- Holds the moving end of a robot's cable chain behind it, and a fixed curl of five links in front that takes a cable across to the mast's other side.
- Datum: mast centre line and boom middle, as (across, up) in mm, seen from the front.
- Support: a bar end behind, with M5 threads at (145, 51) and (145, 69).
- Chain end behind: long M5 screws pass through at (104, 40.5) and (128, 40.5), and also hold the curl's first link.
- Curl: links 36 high and 50 wide, with pivots at (116, 63), (116, 18), (90, −18), (52, −43), (7, −48) and (−35, −32). The last link is held by M5 screws at (−10, −29) and (−18, −51).
- A standing chain run lies only 6 mm behind the part.
- Load: chains of about 1 kg; 100 N at the far end if one snags.
- 20 a year, in paint mist.

The curl needs a backing along its whole path, and the part should hide behind it. So the outline follows the pivots as a band 37 wide, 1 mm more than the links, with a 30 × 30 pad for the bar. The band ends in a half round about the middle of the last link, where its screws sit.

It is laser cut from 6 mm aluminium, since a curved flat shape costs no more to cut than a rectangle. With 100 N at the far end, about 159 mm from the bar, the bending is 15,900 N mm in the plate's own plane. Beside the bar the pad is only 30 high, and its modulus of 6 × 30² / 6 = 900 mm³ gives 18 MPa.

Behind the last link there is no room for nuts, so those two holes are tapped M5 in the plate. The other four are 5.5 mm clearance holes. It is painted, with the threads masked.

The model, in FreeCAD:

```python
"""Chain plate. Carries the lift chain's moving end behind it, and the length that crosses the mast before it"""

import math
import FreeCAD as App
import Part
from FreeCAD import Vector

CLEAR = {3: 3.4, 4: 4.5, 5: 5.5, 6: 6.6, 8: 9}  # clearance holes, ISO 273 medium
PLATE = 6
BOOM_Z = 1456
CHAIN_PITCH = 45
CHAIN_HEIGHT = 36
CHAIN_BOLT = 12
CHAIN_END = (116, BOOM_Z + 63)
CURL = (-20, 6, 33, 54, 90)  # the headings of the length that crosses the mast, from its left end
BRIDGE_AT = (145, 60)
BRIDGE_T = 10
BRIDGE_W = 30
BRIDGE_SCREWS = [(0, -9), (0, 9)]


def polar(r, degrees, centre=(0, 0)):
    return centre[0] + r * math.cos(math.radians(degrees)), centre[1] + r * math.sin(math.radians(degrees))


def rods(points, d, length):
    """Round bars that start at the points: pins, bosses, and the holes that are taken out of a piece."""
    return [Part.makeCylinder(d / 2, length, Vector(x, y, 0)) for x, y in points]


BRIDGE_HOLES = [(BRIDGE_AT[0] + x, BRIDGE_AT[1] + v) for x, v in BRIDGE_SCREWS]


def pivots(start, headings, pitch):
    points = [start]
    for heading in headings:
        points.append(polar(pitch, heading, points[-1]))
    return points


def bolts(pivot, heading):
    """The two screws of an anchor link."""
    return [polar(CHAIN_BOLT, heading + a, polar(CHAIN_PITCH / 2, heading, pivot)) for a in (90, -90)]


def slot(a, b, width, height):
    """A plate with round ends about a and b."""
    r = width / 2
    along = (b - a).normalize() * r
    side = Vector(-along.y, along.x, 0)
    outline = Part.Wire([
        Part.LineSegment(a - side, b - side).toShape(),
        Part.Arc(b - side, b + along, b + side).toShape(),
        Part.LineSegment(b + side, a + side).toShape(),
        Part.Arc(a + side, a - along, a - side).toShape(),
    ])
    return Part.Face(outline).extrude(Vector(0, 0, height))


CURL_PIVOTS = pivots(CHAIN_END, [h + 180 for h in CURL[::-1]], CHAIN_PITCH)[::-1]
CHAIN_PLATE_HOLES = {CLEAR[5]: BRIDGE_HOLES + [(x, z - BOOM_Z) for x, z in bolts(CHAIN_END, -90)],
                     5: [(x, z - BOOM_Z) for x, z in bolts(CURL_PIVOTS[0], CURL[0])]}  # M5

line = [Vector(x, z - BOOM_Z, 0) for x, z in CURL_PIVOTS]
line[0] = (line[0] + line[1]) * 0.5
slots = [slot(a, b, CHAIN_HEIGHT + 1, PLATE) for a, b in zip(line, line[1:])]

pad = Part.makeBox(BRIDGE_W, BRIDGE_W, PLATE,
                   Vector(BRIDGE_AT[0] + BRIDGE_T - BRIDGE_W, BRIDGE_AT[1] - BRIDGE_W / 2, 0))
pad = pad.makeFillet(4, [e for e in pad.Edges if e.BoundBox.ZLength > PLATE / 2])

carrier = slots[0].multiFuse(slots[1:] + [pad]).removeSplitter()
for d, points in CHAIN_PLATE_HOLES.items():
    carrier = carrier.cut(rods(points, d, PLATE))

result = carrier
Part.show(result)
```
